This wall of a cooking station's left tower carries the free end of a tilting pot. Measured from the tilt axis, rearward and up, the deck lies at -252 mm, the roof's underside at +224.5 and the rear cover at +428.5. A box section reaches forward to -69, between heights -100 and +126, from a column that starts at +185. Above the box, the column's front sheet stands at +219.5; below -112, the rear cover slopes in to +330 at -212 and drops from there to the deck. The bearing housing has a 64 mm nose, a 104 mm flange and four M8 screws on 85 mm. M3 screws hold a spout bracket on the box's top edge at -38 and +25, the rear cover at heights -72 and +188, and a junction box at (43, -57) and (187, -57). A spout sensor, M8, sits at (4, 108) and its M5 stop at (-17, 108). Cables cross between +290 and +322. The bearing takes 250 N down and 330 N fore and aft. The tower is welded; 300 a year.

One plate from deck to roof ties the bearing straight to the column, so I cut the whole outline by laser from stainless 304 and weld the tower's sheets to it.

The load alone would allow thin sheet: 250 N at 185 mm is 46 N m on a section 226 mm high, about 1 MPa. The column's foot bears more: at the deck the plate is 145 mm deep, and 250 N at 257.5 mm and 330 N at 252 mm make 148 N m, about 7 MPa at 6 mm thick. The threads decide the thickness. At 6 mm, the M8 screws keep 5.5 mm of thread after facing, and the edges can take M3.

Welding would spoil a finished seat. The 106 mm spot face, 0.5 mm deep, and the 64.04 mm bore are therefore machined afterwards, with two 6.5 mm holes to hold the plate for it. A rounded window, 32 x 315 mm, passes the cables.

The model, in build123d:

```python
"""Left cheek, in the machine's coordinates: y runs rearward and z up, and the tilt axis lies at y = 350, z = 1012."""

import math
from build123d import *

SKIN = 1.5
STOUT = 2
CHEEK = 6
BEND = 2  # inside radius of skin and stout sheet
FOLD = BEND + SKIN
CLEAR = {3: 3.4, 4: 4.5, 5: 5.5, 6: 6.6, 8: 9}
PX = (1, 0, 0)
NX = (-1, 0, 0)
PY = (0, 1, 0)
PZ = (0, 0, 1)
NZ = (0, 0, -1)
CUT = Mode.SUBTRACT
DEPTH = 680
DECK_Z = 760
LEFT_X, RIGHT_X, OVERHANG = -310, 220, 780
NOSE_Y = 281
NOSE_Z = (912, 1138)
COLUMN_Y = 535
PEDESTAL_X = -118
PEDESTAL_Y = 568
PEDESTAL_Z = 1238
BULGE = [(OVERHANG - SKIN, PEDESTAL_Z), (OVERHANG - SKIN, 900), (DEPTH, 800), (DEPTH, DECK_Z)]  # room for the lift drive
BULGE_SCREWS = [(x, z) for x in (LEFT_X - CHEEK / 2, PEDESTAL_X - CHEEK / 2) for z in (940, 1200)]
WOK_Y = 350
TILT_Z = 1012
NOSE_D = 64
GEAR_PCD = 85
SPOT, SPOT_D = 0.5, 106  # the cheeks are spot-faced and bored in line once the body is welded
JIG_D, JIG_HOLES = 6.5, {"Left cheek": [(585, 850), (720, 1100)], "Lift cheek": [(660, 1080), (750, 1080)], "Tower cheek": [(290, 910), (410, 910)]}  # they hold a cheek for that
TILT_FACE = (LEFT_X - CHEEK, RIGHT_X + STOUT + CHEEK)
NOZZLE_Y = [301.75 + 10.5 * k for k in range(9)]
SPOUT_SCREWS = [(LEFT_X - CHEEK / 2, y) for y in (312, 375)]
SPOUT_SENSOR_AT, SPOUT_STOP_AT = (NOZZLE_Y[5], 1120), (NOZZLE_Y[3], 1120)
LEFT_JUNCTION = (465, 955)
JUNCTION_SCREW = 72


def spot(axis, uv, level):
    """A point from its level along an axis and its two other coordinates, in the order x, y, z."""
    return {"X": (level, *uv), "Y": (uv[0], level, uv[1]), "Z": (*uv, level)}[axis]


def at(point, way=PZ, clock=None):
    """The place whose z runs along way, and whose x along clock."""
    return Location(Plane(point, x_dir=clock or (PY if abs(way[0]) > 0.999 else Vector(PX) - Vector(way) * Vector(way).X), z_dir=way))


def row(way, spots, level):
    """Places on a face that looks along way."""
    return [at(spot("XYZ"[[abs(c) for c in way].index(1)], uv, level), way) for uv in spots]


def about(centre, spots):
    return [(centre[0] + u, centre[1] + v) for u, v in spots]


def polar(radius, angle):
    return (radius * math.cos(math.radians(angle)), radius * math.sin(math.radians(angle)))


def circle_of(diameter, count, first=0):
    return [polar(diameter / 2, first + 360 * k / count) for k in range(count)]


def outline(corners):
    """A sketch through corners (u, v), or (u, v, radius) where they are rounded."""
    with BuildSketch() as sketch:
        Polygon(*[corner[:2] for corner in corners], align=None)
        for u, v, *radius in corners:
            if radius:
                fillet(sketch.vertices().sort_by_distance((u, v, 0))[0], radius[0])
    return sketch.sketch


def oblong(us, vs, radius=0):
    return [(us[i], vs[j], radius)[:3 if radius else 2] for i, j in ((0, 0), (1, 0), (1, 1), (0, 1))]


def prism(axis, levels, section, mode=Mode.ADD, place=Location()):
    """Extrudes a sketch, or a list of corners, between two levels along an axis."""
    low, high = sorted(levels)
    plane = {"X": Plane.YZ.offset(low), "Y": Plane.XZ.offset(-low), "Z": Plane.XY.offset(low)}[axis]
    faces = [face.moved(place * plane.location) for face in (outline(section) if isinstance(section, list) else section).faces()]
    extrude(faces, high - low, dir=Plane(place).from_local_coords(spot(axis, (0, 0), 1)) - place.position, mode=mode)


def rods(axis, levels, spots, diameter, mode=Mode.ADD):
    low, high = sorted(levels)
    with Locations(*row(spot(axis, (0, 0), 1), spots, (low + high) / 2)):
        Cylinder(diameter / 2, high - low, mode=mode)


def holes(axis, levels, spots, diameter):
    rods(axis, levels, spots, diameter, CUT)


def drilled(places, diameter, depth, point=True, sunk=0):
    """Holes down the z of each place: with a drill's point or flat, and countersunk to a diameter."""
    r = diameter / 2
    mouth = [(r, r - sunk / 2), (sunk / 2, 0)] if sunk else [(r, 0)]
    section = outline([(0, 0), (0, -depth - 0.6 * r * point), (r, -depth), *mouth]).face()
    with Locations(*places):
        add(Solid.revolve(section.moved(Plane.XZ.location), 360, Axis.Z), mode=CUT)


def countersunk(places, size, depth):
    drilled(places, CLEAR[size], depth, False, 2.24 * size)  # ISO 10642


def tapped(places, size, depth):
    drilled(places, size, depth)


IDLE = at((TILT_FACE[0] + SPOT, WOK_Y, TILT_Z), NX)


def gear_holes(centre=(0, 0)):
    return about(centre, circle_of(GEAR_PCD, 4, 45))


def bearing_seat(joint, sunk=True):
    """Spot face and bore for a bearing housing, and its four screw holes: sunk into the far face, or tapped."""
    drilled([joint * Pos(0, 0, SPOT)], SPOT_D, SPOT, False)
    drilled([joint], NOSE_D + 0.04, CHEEK, False)
    if sunk:
        countersunk([joint * place for place in row(NZ, gear_holes(), SPOT - CHEEK)], 8, CHEEK)
    else:
        drilled([joint * Pos(xy) for xy in gear_holes()], 8, CHEEK, False)


xs, top, front = (LEFT_X - CHEEK, LEFT_X), PEDESTAL_Z - SKIN, PEDESTAL_Y + SKIN
with BuildPart() as cheek:
    prism("X", xs, [(COLUMN_Y, DECK_Z), BULGE[3], BULGE[2], (*BULGE[1], 5), (BULGE[0][0], top), (front, top, 3), (front, NOSE_Z[1]),
                    (NOSE_Y, NOSE_Z[1], FOLD), (NOSE_Y, NOSE_Z[0], FOLD), (COLUMN_Y, NOSE_Z[0], 3)])
    prism("X", xs, oblong((640, 672), (900, 1215), 12), CUT)  # cable way to the lift drive
    bearing_seat(IDLE, sunk=False)
    holes("X", xs, JIG_HOLES["Left cheek"], JIG_D)
    holes("X", xs, [SPOUT_SENSOR_AT], 8.3)
    holes("X", xs, [SPOUT_STOP_AT], 5)
    tapped(row(PZ, SPOUT_SCREWS, NOSE_Z[1]), 3, 9)
    tapped(row(PY, BULGE_SCREWS[:2], BULGE[0][0]), 3, 11)
    tapped(row(NX, about(LEFT_JUNCTION, [(-JUNCTION_SCREW, 0), (JUNCTION_SCREW, 0)]), xs[0]), 3, 4.4)

result = cheek.part
```
